Lock, display cable and upper hinge of a freezer door lie in an open trough along the door's top. Please design its lid.

The door is 594 mm wide and 44 mm deep; its front corners have a radius of 5.6 mm. The lid rests on the upper edge of the steel skin, on the trough's rear and left walls and on four posts, all at one level. The posts stand 28 mm behind the door's front face, at 32, 197, 397 and 502 mm from its left side. Each has a hole 6.2 mm wide at the top, which narrows to 6.0 mm at a depth of 10 mm and then opens out to 8.3 mm.

Behind the door, the cabinet's head panel is only 2 mm away. The lid goes on last, after the door is hung and its cable plugged in, and service must get it off again. It sees room air, detergent and 70% ethanol, and no load beyond a wiping hand. Yearly need: 2,000.

The lid is a flat 2.5 mm plate with the door's own outline, 594 × 44 mm, so it ends flush all round and keeps the 2 mm to the head panel.

Because it goes on last and must come off for service, it snaps in. Each of the four posts takes a split peg with two prongs, 1.3 mm thick. The necks are 10.2 mm long, 0.2 mm more than the narrow part of the hole, and the barbs catch 0.5 mm behind it. Strain on the way in is about 1.5 × 1.3 × 0.5 / 10.6² = 0.9%, which ABS stands many times. The barbs slope on their holding side, so a firm pull or a flat tool frees them.

Injection moulding makes plate and pegs in one shot. The barbs are undercuts and need slides in the mould; loose clips would save those but add four pieces to fit.

The part in OpenSCAD (millimetres):

```openscad
// Cap cover, where it sits on the freezer: the door's middle is x = 0, its left side x = -297 and its front face y = -60; z is the height above the floor.

$fn = 96;

SKIN = 0.6;
WALL = 2.5;
SNAP_D = 6;
DOOR_HALF = 297;
DOOR_Y = -60;
DOOR_BACK = -16;
DOOR_Z = [49, 812];
DOOR_R = 5;
COVER_PEGS = [for (x = [-265, -100, 100, 205]) [x, -32]];
COVER_GRIP = 10;
eps = 0.01;

// Two prongs in a round hole; their barbs catch behind it, and slope so that they can be prised out.
module snap_peg(grip) {
    r = SNAP_D / 2;
    neck = grip + 0.2;
    difference() {
        intersection() {
            rotate_extrude()
                polygon([
                    [0, -eps], [r - 0.1, -eps], [r - 0.1, neck],
                    [r + 0.5, neck + 0.4], [r + 0.5, neck + 0.9],
                    [r - 0.3, neck + 2.5], [0, neck + 2.5]
                ]);
            translate([-SNAP_D, -1.5, -1])
                cube([2 * SNAP_D, 3, neck + 4]);
        }
        translate([-1.6, -SNAP_D, -1])
            cube([3.2, 2 * SNAP_D, neck + 4]);
    }
}

SKIN_Z = [DOOR_Z[0] + WALL, DOOR_Z[1] - WALL];

module door_slab(z) {
    r = DOOR_R + SKIN;
    translate([0, 0, z[0]])
        linear_extrude(z[1] - z[0])
            hull() {
                for (side = [-1, 1])
                    translate([side * (DOOR_HALF - r), DOOR_Y + r])
                        circle(r);
                translate([-DOOR_HALF, DOOR_Y + r])
                    square([2 * DOOR_HALF, DOOR_BACK - DOOR_Y - r]);
            }
}

module cover() {
    door_slab([SKIN_Z[1], DOOR_Z[1]]);
    for (at = COVER_PEGS)
        translate([at[0], at[1], SKIN_Z[1]])
            rotate([180, 0, 0])
                snap_peg(COVER_GRIP);
}

cover();
```
